- Carries a two-axis tilting mirror, its motors and wiring. 2 a year; 4 K, vacuum.
- Datum, mm: x right, y back from the front face, z up from the bench. C = (0,12.8,93.8), where the axes cross.
- Base: pads at z 8.5; M4 at (0,10.3), (−26,60), (18.5,60); 3 mm dowels 9 ahead of the rear two. M5 bolts with 10 mm washers pass at (−25,75), (17.5,75).
- Gimbal: wall at y 25.5; M2.5 at C+(x±11.3,z±30.1), dowels at C+(0,±30.1).
- Slow motors: from the front, C±30 high, outer faces x±38.3; air gaps 0.4; side M2.5 at C+(y−9.2,z±6/±18), (y5.5,z±12).
- Fast motors: from behind, x±21.6, C±(5–23); M2 at C+(±17,±26.1), dowels at C+(0,±25.9).
- Calibrator: 5 mm pilot at C, M2 at C+(±7.2,0).
- Boards: M3 at C+(±29,±19.5).
- Slow axis's stops: M2 set screws at C+(21,1.75), C+(−21,−1.75).
- Wiring: loom clips M2.5 at C+(±16.1,0); lead holes 3 mm at C+(±11,0), 2.5 mm at C+(±24.8,±26), C+(±35.6,0).
- 37-way micro-D sockets: left, y 41.4/55.8, z 35.
- Baffle: M2.5 at x±39.2, z 34.9/129.4. Rear cover: four M2.
- Contents: 390 g at 50 g, 190 N.

Magnets and poles stand 0.4 mm apart, so gimbal and motors should share one piece with no joints between them. I mill it from a billet of aluminium 6061-T6, which at two a year needs no tooling.

A bulkhead from y 25.5 to 31 carries the gimbal in front and the fast motors, boards and calibrator behind. An M2.5 thread through its 5.5 mm is 2.2 diameters long. The gimbal's upper two run out into the sloping back and keep 4.7 mm of full thread, 1.9 diameters. The side walls are 3 mm in front and 4 mm behind.

The front cavity's corners are left standing as rails. They guide the 60 mm slow motors with 0.1 mm of room at each end, so that feelers can set both air gaps alike before the side screws are tightened. The front pockets have 3.1 mm corners for a 6 mm cutter.

The front M4 screw lies under the gimbal. A 4.5 mm hole runs down from the roof to it for the key. The mirror later stands in the key's way, so this screw must be tightened before the gimbal goes in. The back slopes at 25°, from 27.2 mm deep at the top to 83 mm at the foot, and triangular windows lighten the left wall.

CAD program (CadQuery, mm):

```python
"""Housing."""

from math import cos, radians, sin, tan
import cadquery as cq

THREAD = {2: (0.4, 1.6, 2.2), 2.18: (0.454, 1.8, 2.4), 2.5: (0.45, 2.05, 2.7), 3: (0.5, 2.5, 3.2), 4: (0.7, 3.3, 4.5)}
LEAD_IN = 0.3
TAP_DEPTH = dict(baffle=6.5, cover=4, hub=4, side=5.7, block=4.7)
HALF_W, FOOT_RIGHT = 41.3, 33.7
BOTTOM, TOP = 8.5, 131.5
TOP_DEPTH, FOOT_DEPTH, SLOPE = 27.2, 83, 25
STEP_Z = 32.8  # the right wall steps out behind the baffle
WALL, REAR_WALL, FLOOR_Z = 3, 4, 12.2
BAY_DEPTH, BAY_FILLET, POCKET_R = 28, 1.5, 3.1
RIB_Z, SHELF_Z = (33, 38), (56, 59)
BULKHEAD = (25.5, 31)
RAIL_X = 31.5  # the gimbal cavity's corners are left standing as rails for the motor brackets
RAIL_ROOM = 0.1  # at each end of a bracket, which is centred by like feelers in its two air gaps before its screws are tightened
REAR_R = 6.5
AXIS_Y, AXIS_Z = 12.8, 93.8
SLOT_X, SLOT_Y, SLOT_W, SLOT_L = 24.8, 12.1, 3.6, 15
VENT_X, VENT_Z, VENT_D = 23.4, 15.8, 4
FRONT_SCREW = (0, 10.3)
REAR_SCREWS = [(-26, 60), (18.5, 60)]
DOWELS = [(x, y - 9) for x, y in REAR_SCREWS]
BENCH_REAR, BENCH_CLEAR = [(-25, 75), (17.5, 75)], 11  # an M5 bolt and its washer pass cover and floor
WINDOW_RIB, WINDOW_R, WINDOW_FRONT, WINDOW_SILL = 4, 2, 31.5, 62.3
BRACE_AT, BRACE_ANGLE = (37.2, 70.2), 21.5
SOCKET_Y, SOCKET_Z = (41.4, 55.8), 35
BAFFLE_SCREWS = [(x, z) for z in (129.4, 34.9) for x in (-39.2, 39.2)]
COVER_SCREW_Z = (14.6, 61.7)
BOSS_X = (14.5, 26.9)
LUG_X = 22.7
LUG_Z = 3.5
MOTOR_X = (LUG_X + BOSS_X[1]) / 2
MOUNT_SCREW_X = 11.3
MOUNT_MID = 30.1
INNER_X = HALF_W - WALL
JIGGLE_STOP_AT = (21, LUG_Z / 2)
LEAD_Z = 26
LEAD_HOLE = 2.5
BRACKET_HALF = 30
SIDE_SCREWS = [(-9.2, 18), (-9.2, 6), (-9.2, -6), (-9.2, -18), (5.5, 12), (5.5, -12)]
THERMO_LEAD_X = 35.6
CHOP_BLOCK_Z = (5, 23)
CHOP_SCREW = (17, 26.1)
CHOP_DOWEL_Z = 25.9
CHOP_WINDOW_X = 22.7
CHOP_WINDOW_R = 1.6
SOURCE_PILOT = 5
SOURCE_SCREW_X = 7.2
BOARD_X = 29
BOARD_SCREW = 19.5
PAD_PITCH = 1.6
LOOM_PADS_X = 2.3
PADS = dict(upper_jiggle=2, near_chop=2, far_chop=2, calibrator=2, thermometer=2, chop_sensor=3, jiggle_sensor=3, lower_jiggle=2)
PAD_ROW = sum(PADS.values()) * PAD_PITCH
RELIEF_L, RELIEF_W, RELIEF_DEPTH = PAD_ROW + 4, 5.2, 1.5  # room under a board for the loom's solder joints; no pad comes within 0.9 of the housing
JACK_PITCH = 32.13
SOCKET_CUT_OUT, SOCKET_R = (7.2, 28.3), 1.6
CROSSING_X = 11
CROSSING_D = 3
CLIP_X = 16.1


def slope_y(z, inset=0.0):
    """The sloping back at height z, or a line that runs inset inside it."""
    return TOP_DEPTH + (TOP - z) * tan(radians(SLOPE)) - inset / cos(radians(SLOPE))


def brace_y(z, aside=0.0):
    """The centre line of the diagonal rib between the windows, or a line beside it."""
    return BRACE_AT[0] + (z - BRACE_AT[1]) * tan(radians(BRACE_ANGLE)) + aside / cos(radians(BRACE_ANGLE))


def windows():
    """Corners (y, z) of the two triangular windows in the left wall."""
    def meet(a, b):
        z = (b(0) - a(0)) / (a(1) - a(0) - b(1) + b(0))
        return a(z), z
    back, edge = (lambda z: slope_y(z, WINDOW_RIB)), (lambda z: WINDOW_FRONT)
    before, behind = (lambda z: brace_y(z, -WINDOW_RIB / 2)), (lambda z: brace_y(z, WINDOW_RIB / 2))
    return ([meet(edge, back), meet(edge, before), meet(before, back)],
            [meet(behind, back), (behind(WINDOW_SILL), WINDOW_SILL), (back(WINDOW_SILL), WINDOW_SILL)])


def front(y):
    """Workplane (x, z) that faces the front."""
    return cq.Workplane("XZ", origin=(0, y, 0))


def side(x):
    """Workplane (y, z) that faces right."""
    return cq.Workplane("YZ", origin=(x, 0, 0))


def span(y, a, b, depth, r=0.0):
    """A block over the ranges a in x and b in z, from y to the rear, with corners of radius r."""
    block = front(y).center(sum(a) / 2, sum(b) / 2).rect(abs(a[1] - a[0]), abs(b[1] - b[0])).extrude(-depth)
    return block.edges("|Y").fillet(r) if r else block


def bore(plane, spots, d, depth, lead_in=0.0):
    """Flat-ended holes from these spots on the plane along its normal."""
    holes = plane.pushPoints(spots).circle(d / 2).extrude(depth)
    if lead_in:
        cone = cq.Solid.makeCone(d / 2 + lead_in, d / 2, lead_in)
        holes = holes.union(plane.pushPoints(spots).eachpoint(lambda loc: cone.moved(loc), True))
    return holes


def blind_thread(plane, spots, d, depth):
    """Tapped holes, drilled two pitches deeper."""
    pitch, core, _ = THREAD[d]
    return bore(plane, spots, core, depth + 2 * pitch).union(bore(plane, spots, d, depth))


def both(spots):
    """These (x, z) places and their twins half a turn round the mirror's normal."""
    return [(s * x, s * z) for s in (1, -1) for x, z in spots]


def in_wall(spots):
    """Points on the bulkhead for (x, z) places measured from the mirror's centre."""
    return [(x, AXIS_Z + z) for x, z in spots]


MOUNT_SCREWS = [(-MOUNT_SCREW_X, MOUNT_MID), (MOUNT_SCREW_X, MOUNT_MID)]
CHOP_SCREWS = [(-CHOP_SCREW[0], CHOP_SCREW[1]), CHOP_SCREW]
BOARD_SCREWS = [(BOARD_X, BOARD_SCREW), (BOARD_X, -BOARD_SCREW)]
LEAD_WAYS = [(MOTOR_X, LEAD_Z), (MOTOR_X, -LEAD_Z), (THERMO_LEAD_X, 0)]
SMALL_SCREWS = [(SOURCE_SCREW_X, 0), JIGGLE_STOP_AT]
WALL_DOWELS = [(0, MOUNT_MID), (0, CHOP_DOWEL_Z)]
JACKS = [(y, SOCKET_Z + s * JACK_PITCH / 2) for y in SOCKET_Y for s in (1, -1)]
COVER_SCREWS = [(s * (HALF_W - REAR_WALL / 2) if s < 0 or z > STEP_Z else FOOT_RIGHT - REAR_WALL / 2, z) for z in COVER_SCREW_Z for s in (-1, 1)]
SLOPE_NORMAL = cq.Vector(0, cos(radians(SLOPE)), sin(radians(SLOPE)))
DOWEL_D = 3
MOUNT_DOWEL_D = 2.5
FIT = 0.02
DOWEL_SLOT = 3.5  # the housing's second dowel only clocks it

knee = TOP - (FOOT_DEPTH - TOP_DEPTH) / tan(radians(SLOPE))
housing = (
    side(-HALF_W)
    .polyline([(0, BOTTOM), (FOOT_DEPTH, BOTTOM), (FOOT_DEPTH, knee), (TOP_DEPTH, TOP), (0, TOP)])
    .close()
    .extrude(2 * HALF_W)
    .cut(span(0, (FOOT_RIGHT, HALF_W), (BOTTOM, STEP_Z), FOOT_DEPTH))
)

# open lower bay
bay = span(0, (-INNER_X, FOOT_RIGHT - WALL), (FLOOR_Z, RIB_Z[0]), BAY_DEPTH, POCKET_R)
housing = housing.cut(bay.faces(">Y").edges().fillet(BAY_FILLET))

# gimbal cavity and the lightening pocket under it
bracket_room = BRACKET_HALF + RAIL_ROOM
housing = (
    housing
    .cut(span(0, (-RAIL_X, RAIL_X), (SHELF_Z[1], TOP - WALL), BULKHEAD[0], POCKET_R))
    .cut(span(0, (-INNER_X, INNER_X), (AXIS_Z - bracket_room, AXIS_Z + bracket_room), BULKHEAD[0], POCKET_R))
    .cut(span(0, (-INNER_X, INNER_X), (RIB_Z[1], SHELF_Z[0]), BULKHEAD[0], POCKET_R))
)

# wiring compartment
x, step = HALF_W - REAR_WALL, STEP_Z + REAR_WALL
rear = (
    front(BULKHEAD[1])
    .polyline([(-x, FLOOR_Z), (FOOT_RIGHT - REAR_WALL, FLOOR_Z), (FOOT_RIGHT - REAR_WALL, step), (x, step), (x, TOP), (-x, TOP)])
    .close()
    .extrude(-FOOT_DEPTH)
    .edges("|Y")
    .filter(lambda e: e.Center().z < FLOOR_Z + 1 or e.Center().z < step + 1 and e.Center().x > HALF_W - REAR_WALL - 1)
    .fillet(REAR_R)
)
housing = housing.cut(rear)

# bulkhead: windows for the chop motors, seats, threads and lead ways
through = BULKHEAD[1] - BULKHEAD[0]
for s in (1, -1):
    window_z = (AXIS_Z + s * (CHOP_BLOCK_Z[0] - 0.1), AXIS_Z + s * (CHOP_BLOCK_Z[1] + 0.1))
    housing = housing.cut(span(BULKHEAD[0], (-CHOP_WINDOW_X, CHOP_WINDOW_X), window_z, through, CHOP_WINDOW_R))
wall = front(BULKHEAD[1])
housing = (
    housing
    .cut(wall.pushPoints([(s * (BOARD_X + LOOM_PADS_X), AXIS_Z) for s in (1, -1)]).slot2D(RELIEF_L, RELIEF_W, 90).extrude(RELIEF_DEPTH))
    .cut(bore(wall, in_wall([(0, 0)]), SOURCE_PILOT, through, LEAD_IN))
    .cut(bore(wall, in_wall(both([(CROSSING_X, 0)])), CROSSING_D, through))
    .cut(bore(wall, in_wall(both(SMALL_SCREWS + CHOP_SCREWS)), 2, through))
    .cut(bore(wall, in_wall(both([*MOUNT_SCREWS, (CLIP_X, 0)])), 2.5, through))
    .cut(bore(wall, in_wall(both(WALL_DOWELS)), MOUNT_DOWEL_D - FIT, through))
    .cut(bore(wall, in_wall(both(LEAD_WAYS)), LEAD_HOLE, through))
    .cut(bore(wall, in_wall(both(BOARD_SCREWS)), 3, through))
    .cut(bore(wall, [(-VENT_X, VENT_Z), (VENT_X, VENT_Z)], VENT_D, through))
)

# left wall: windows and connector cut-outs
for corners in windows():
    housing = housing.cut(side(-HALF_W).polyline(corners).close().extrude(REAR_WALL).edges("|X").fillet(WINDOW_R))
for y in SOCKET_Y:
    housing = housing.cut(side(-HALF_W).center(y, SOCKET_Z).rect(*SOCKET_CUT_OUT).extrude(REAR_WALL).edges("|X").fillet(SOCKET_R))
housing = housing.cut(bore(side(-HALF_W), JACKS, 2.18, REAR_WALL))  # 2-56 UNC
for s in (1, -1):
    housing = housing.cut(bore(side(s * HALF_W), [(AXIS_Y + y, AXIS_Z + z) for y, z in SIDE_SCREWS], THREAD[2.5][2], -s * WALL))
housing = housing.cut(blind_thread(cq.Workplane("ZX"), [(z, x) for x, z in BAFFLE_SCREWS], 2.5, TAP_DEPTH["baffle"]))
back = cq.Workplane(cq.Plane(origin=(0, slope_y(0), 0), xDir=(1, 0, 0), normal=-SLOPE_NORMAL))
housing = housing.cut(blind_thread(back, [(x, z / cos(radians(SLOPE))) for x, z in COVER_SCREWS], 2, TAP_DEPTH["cover"]))

# floor; the front screw's hole runs on through the shelves and the roof for the key
floor = cq.Workplane("XY", origin=(0, 0, BOTTOM))
floor_t = FLOOR_Z - BOTTOM
housing = (
    housing
    .cut(floor.pushPoints([(-SLOT_X, SLOT_Y), (SLOT_X, SLOT_Y)]).slot2D(SLOT_L, SLOT_W, 90).extrude(floor_t))
    .cut(bore(floor, BENCH_REAR, BENCH_CLEAR, floor_t))
    .cut(bore(floor, REAR_SCREWS, THREAD[4][2], floor_t))
    .cut(floor.pushPoints([DOWELS[1]]).slot2D(DOWEL_SLOT, DOWEL_D + FIT).extrude(floor_t))
    .cut(bore(floor, [FRONT_SCREW], THREAD[4][2], TOP - BOTTOM))
    .cut(bore(floor, DOWELS, DOWEL_D + FIT, floor_t, LEAD_IN))
)

result = housing
```
